- Ties a carriage to an endless toothed belt, which can't be cut or opened.
- Datum: middle of the belt loop on the bed's back; x along the belt, z toward the carriage.
- Belt: 3 mm pitch, round teeth facing inward, pitch line at y ±9.55, 0.8 mm of back outside it and 0.38 mm of body inside it. Teeth 1.05 mm high and 1.9 mm wide at the root. Width 10 or 15 mm, centred at z 14.5.
- Carriage: tunnel ceiling at z 28, walls at y ±14.5. Countersunk M4 holes at x ±6.5, y 2, for screws 12 mm long; the top face that they start from lies at z 31.5, 32 or 33, depending on the axis.
- A flat clamp plate, 1.9 mm thick and 36 mm long, presses on the belt's back, with M3 holes at x −13, 0 and 13, z 24.5, for button-head screws 8 mm long.
- Bed floor at z 4.
- Pull: up to 125 N either way.
- Yearly need: 900.

Since the belt stays whole, the block stands inside the loop and grips one run from within. It is milled from 6061 plate, 36 mm long like the clamp plate, which gives twelve tooth grooves: 125/12 ≈ 10 N a tooth.

The grooves are 2.3 mm holes at 3 mm pitch, drilled while the metal is still solid and before the front face is milled to size, since they reach 0.07 mm past it. Milling the face and the step then opens them, so no form cutter is needed. The step is 1.08 mm deep and the belt's body 1.18 mm, so the plate squeezes it by 0.1 mm when it meets the block.

The step ends at z 22.2, just above the wider belt, and leaves a solid strip for the M3 threads. Two M4 threads from the top take the carriage's screws, with 4 mm of metal between them and the grooves.

The back stops at y −4, about 4 mm from the teeth of the returning run. The underside at z 6.5 clears the floor by 2.5 mm.

The model, in OpenSCAD:

```openscad
// Belt anchor. Stands inside the belt's loop; its grooves take twelve of the belt's teeth.

$fn = 96;
eps = 0.1;

STOUT = 1.9;
PITCH = [[3, 0.5], [4, 0.7]];
BELT_PITCH = 3;
TEETH = 20;
BELT_W = 15;
BELT_MID = 14.5;
BELT_BACK = 0.8;
BELT_LAND = 0.38;
TOOTH_R = 1.15;
PITCH_R = TEETH * BELT_PITCH / (2 * PI);
TUNNEL_TOP = 28;
ANCHOR_L = 36;
ANCHOR_BACK = -4;
ANCHOR_LOW = 6.5;
ANCHOR_SCREW = [6.5, 2];
ANCHOR_LEDGE = BELT_MID + BELT_W / 2 + 0.2;
CLAMP_FACE = PITCH_R + BELT_BACK - 0.1;  // the clamp squeezes the belt by 0.1
CLAMP_SCREW_X = [-13, 0, 13];
CLAMP_SCREW_Z = 24.5;
Z_CARRIAGE_TOP = 31.5;
ANCHOR_GROOVES = floor(ANCHOR_L / BELT_PITCH);

// A blind thread, 2 pitches past the screw's tip and drilled 3 more.
// The origin lies under the head (on top of a countersunk one) and z points out of it;
// grip is what the screw passes before its thread.
module tap(d, length, grip) {
    pitch = lookup(d, PITCH);
    drill_d = d - pitch;
    end = -length - 2 * pitch;
    drill_end = end - 3 * pitch;
    rotate_extrude()
        polygon([
            [0, drill_end - 0.3 * drill_d],
            [drill_d / 2, drill_end],
            [drill_d / 2, end],
            [d / 2, end],
            [d / 2, -grip + eps],
            [0, -grip + eps]
        ]);
}

// The belt's land and the grooves for its teeth, seen from above.
module belt_profile() {
    translate([-ANCHOR_L / 2 - eps, PITCH_R - BELT_LAND])
        square([ANCHOR_L + 2 * eps, CLAMP_FACE - PITCH_R + BELT_LAND + eps]);
    for (i = [0 : ANCHOR_GROOVES - 1])
        translate([(i - (ANCHOR_GROOVES - 1) / 2) * BELT_PITCH, PITCH_R - BELT_LAND])
            circle(TOOTH_R);
}

difference() {
    translate([-ANCHOR_L / 2, ANCHOR_BACK, ANCHOR_LOW])
        cube([ANCHOR_L, CLAMP_FACE - ANCHOR_BACK, TUNNEL_TOP - ANCHOR_LOW]);

    translate([0, 0, ANCHOR_LOW - eps])
        linear_extrude(ANCHOR_LEDGE - ANCHOR_LOW + eps)
            belt_profile();

    // clamp screws
    for (x = CLAMP_SCREW_X)
        translate([x, CLAMP_FACE + STOUT, CLAMP_SCREW_Z])
            rotate([-90, 0, 0])
                tap(3, 8, STOUT);

    // anchor screws
    for (s = [1, -1])
        translate([s * ANCHOR_SCREW[0], ANCHOR_SCREW[1], Z_CARRIAGE_TOP])
            tap(4, 12, Z_CARRIAGE_TOP - TUNNEL_TOP);
}
```
